Two of these line up a robot's tool with its wrist during a change, then carry all the twist between them. That makes 600 a year. Heights are from the tool's front face.
- Behind the face: an aluminium seat, 16 mm bore, 18 mm deep, opened to 19 mm for the first 2 mm. An M6 screw comes up from below.
- In front: a hardened bushing, 15.98 mm bore once pressed in. Its entry cone is 18.4 mm wide at the mouth, and the full bore starts at height 1.5. There is room for a pin up to height 41.
- A boss 26 mm high enters the tool during the same movement; the pins must be engaged well before it.
- The robot may arrive 1 mm off to the side.
- The tool must repeat within 0.05 mm each way and must not jam.
- Side load: 8.6 kN on each pin.

A close fit along the whole pin would jam as soon as the robot tilted. Only the first 5 mm are close, at 15.93 mm. That leaves 0.05 mm of play in the bushing, or 0.025 each way. Above the land the pin tapers to 13.5 mm, then to a 9.5 mm tip, which finds the 18.4 mm mouth with 4.4 mm to spare.

At 39 mm high it leads the boss by 13 mm.

The side load acts on the 3.5 mm of land inside the full bore, about 5.2 mm above the 16 mm seat. Bending at the seat's mouth is 8,600 x 5.2 / 402 = 111 MPa, and the bearing pressure on the land about 154 MPa. Wear decides the material more than strength does: 440C, turned, hardened and ground.

A collar rests in the 19 mm step and sets the height. The M6 thread in the foot pulls it down, so a worn pin can be changed.

The model, in FreeCAD:

```python
"""Guide pin."""

from math import radians, tan
import FreeCAD as App
import Part
from FreeCAD import Vector

PIN_D, PIN_PLAY, PIN_L, PIN_LAND, PIN_NOSE_D, PIN_TIP_D, PIN_TIP_L = 16, 0.07, 39, 5, 13.5, 9.5, 3  # pressing closes a bushing by 0.02; a short land can't wedge
PIN_COLLAR_D, PIN_COLLAR_DEPTH = 19, 2
PIN_SEAT_D, PIN_SEAT_DEPTH = 16, 18
PIN_TAP = (6, 1, 5, 10, 13)  # d, pitch, core, depth, drilled


def counterbore(part, z, d, depth):
    return part.cut(Part.makeCylinder(d / 2, depth, Vector(0, 0, z)))


def drill(part, z, d, depth):
    return part.cut(turned([(0, z + depth + d / 2 * tan(radians(20))), (d, z + depth), (d, z), (0, z)]))


def tap(part, z, thread):
    """A tapped hole on the axis, going up from z."""
    d, pitch, core, depth, drilled = thread
    part = counterbore(part, z, d, depth)
    return drill(part, z, core, drilled)


def turned(profile):
    """A solid of revolution about z, from (diameter, z) corners."""
    points = [Vector(d / 2, 0, z) for d, z in profile]
    face = Part.Face(Part.makePolygon(points + points[:1]))
    return face.revolve(Vector(0, 0, 0), Vector(0, 0, 1), 360)


def bar(outline):
    """An outline from top to bottom, closed along the axis."""
    return turned([(0, outline[0][1]), *outline, (0, outline[-1][1])])


def pin_outline():
    land, collar, shank, end = PIN_D - PIN_PLAY, PIN_COLLAR_D - 0.2, PIN_SEAT_D - 0.01, 0.5 - PIN_SEAT_DEPTH
    return [(PIN_TIP_D, PIN_L), (PIN_NOSE_D, PIN_L - PIN_TIP_L), (land, PIN_LAND), (land, 0), (collar, 0),
            (collar, -PIN_COLLAR_DEPTH), (shank, -PIN_COLLAR_DEPTH), (shank, end + 1), (shank - 1, end)]


part = bar(pin_outline())
part = tap(part, pin_outline()[-1][1], PIN_TAP)

result = part
Part.show(result)
```
